Pool robots float over shallow ledges and then run aground. We want an arm on each hull that the owner folds down, so that it meets the ledge first. The same piece should fit port and starboard; 40,000 a year.

Datum: the pivot and the face next to the hull, in mm. The pivot is a fixed 6 mm axle that ends 8.3 from that face, under a 9 mm screw washer. Round it stands a fixed disc, 22 across and 4 high, with four V notches, square and 1.66 deep, at 90 degrees. Stowed, the arm points forward under a 6 mm peg, 52 out and 9 above the axis. Lowered, its aft edge, 6 from the axis, rests on a buttress 30 below the pivot.

The keel is 40 below the pivot, and the arm must reach at least 25 past it. A ledge strikes with up to 60 N. It should stay put in either position, yet turn with 5 to 10 N at the tip.

The arm must be stiff against the ledge and springy at its detent. PP with 30% glass does both and ignores pool water.

It is 12 mm wide, 8 mm thick and reaches 72 mm from the pivot, 32 mm past the keel. A 60 N blow at 66 mm bends it over the buttress with 60 x 36 = 2,160 N mm. Even with its three hollows, which keep the walls near 2.5 mm, the stress there is about 13 MPa.

Two fingers, 2 mm thick and 21 mm long, lie either side of the notched disc and click into it. To leave a notch each bends 1.3 mm, a strain of 0.9%, and pushes with about 12 N. Turning the arm then takes roughly 6 N at its tip. At rest the fingers are unloaded, so they don't creep.

The hub is cut back 4 mm to clear the disc. The arm is symmetrical about its length, so one injection mould without slides serves both sides.

CAD program (CadQuery, mm):

```python
"""Anti-stranding post. Folds down below the keel, where it meets a step or ledge before the hull can ride up. Two sprung fingers hold it up or down."""

import math
import cadquery as cq


def tan(degrees):
    return math.tan(math.radians(degrees))


UP = (0, 0, 1)
WALL = 2.5
DRAFT, RIB_DRAFT = 1, 0.5  # degrees
BOSS_D = 6
AXLE_BORE = 6.4
POST_L = 66
POST_W = 12
POST_T = 8
CAM_D, CAM_H, CAM_PLAY, DETENT, DETENT_TIP = 22, 4, 0.4, 1.3, 0.6  # two fingers of the post click into the cam's square notches: 12 N each, and about 380 N mm to turn it
FINGER_L, FINGER_T, FINGER_END, YOKE_T = 21, 2, 2.5, 4
FINGER_Y = CAM_D / 2 + CAM_PLAY


def post_along(start, way, length, d=BOSS_D, draft=RIB_DRAFT):
    """A round post that is d across at its start and thickens by its draft."""
    return cq.Solid.makeCone(d / 2, d / 2 + length * tan(draft), length, cq.Vector(*start), cq.Vector(*way))


def cam_room():
    """The post's hub is cut back to clear the hull's cam."""
    r, y = FINGER_Y + 0.3, POST_W / 2 + 1
    x = math.sqrt(r**2 - y**2)
    return (
        cq.Workplane("XY")
        .moveTo(x, -y)
        .threePointArc((r, 0), (x, y))
        .lineTo(-x, y)
        .threePointArc((-r, 0), (-x, -y))
        .close()
        .extrude(CAM_H, taper=4)
    )


nose, flank = CAM_D / 2 - DETENT, DETENT + CAM_PLAY + DETENT_TIP / 2
fork = [(FINGER_L + YOKE_T, POST_W / 2), (FINGER_L + YOKE_T, FINGER_Y), (FINGER_L + 2, FINGER_Y + FINGER_T), (-FINGER_END, FINGER_Y + FINGER_T), (-FINGER_END, FINGER_Y), (-flank, FINGER_Y),
        (-DETENT_TIP / 2, nose), (DETENT_TIP / 2, nose), (flank, FINGER_Y), (FINGER_L - 1, FINGER_Y), (FINGER_L, FINGER_Y - 1), (FINGER_L, POST_W / 2)]
side = [(POST_L, POST_W / 2), *fork, (0, POST_W / 2)]
post = (
    cq.Workplane("XY")
    .polyline(side)
    .threePointArc((-POST_W / 2, 0), (0, -POST_W / 2))
    .polyline([(x, -y) for x, y in reversed(side)])
    .threePointArc((POST_L + POST_W / 2, 0), (POST_L, POST_W / 2))
    .close()
    .extrude(POST_T, taper=RIB_DRAFT)
)

first, pitch = FINGER_Y + 1, (POST_L + POST_W / 2 - FINGER_Y - 2.5) / 3
pocket = cq.Sketch().rect(pitch - 2, POST_W - 2 * WALL).vertices().fillet(3)
for k in range(3):
    post = post.cut(
        cq.Workplane("XY", origin=(first + (k + 0.5) * pitch, 0, POST_T))
        .placeSketch(pocket)
        .extrude(-5, taper=DRAFT)
    )

post = post.cut(cam_room()).cut(cq.Workplane(obj=post_along((0, 0, CAM_H), UP, POST_T - CAM_H, AXLE_BORE)))

result = post
```
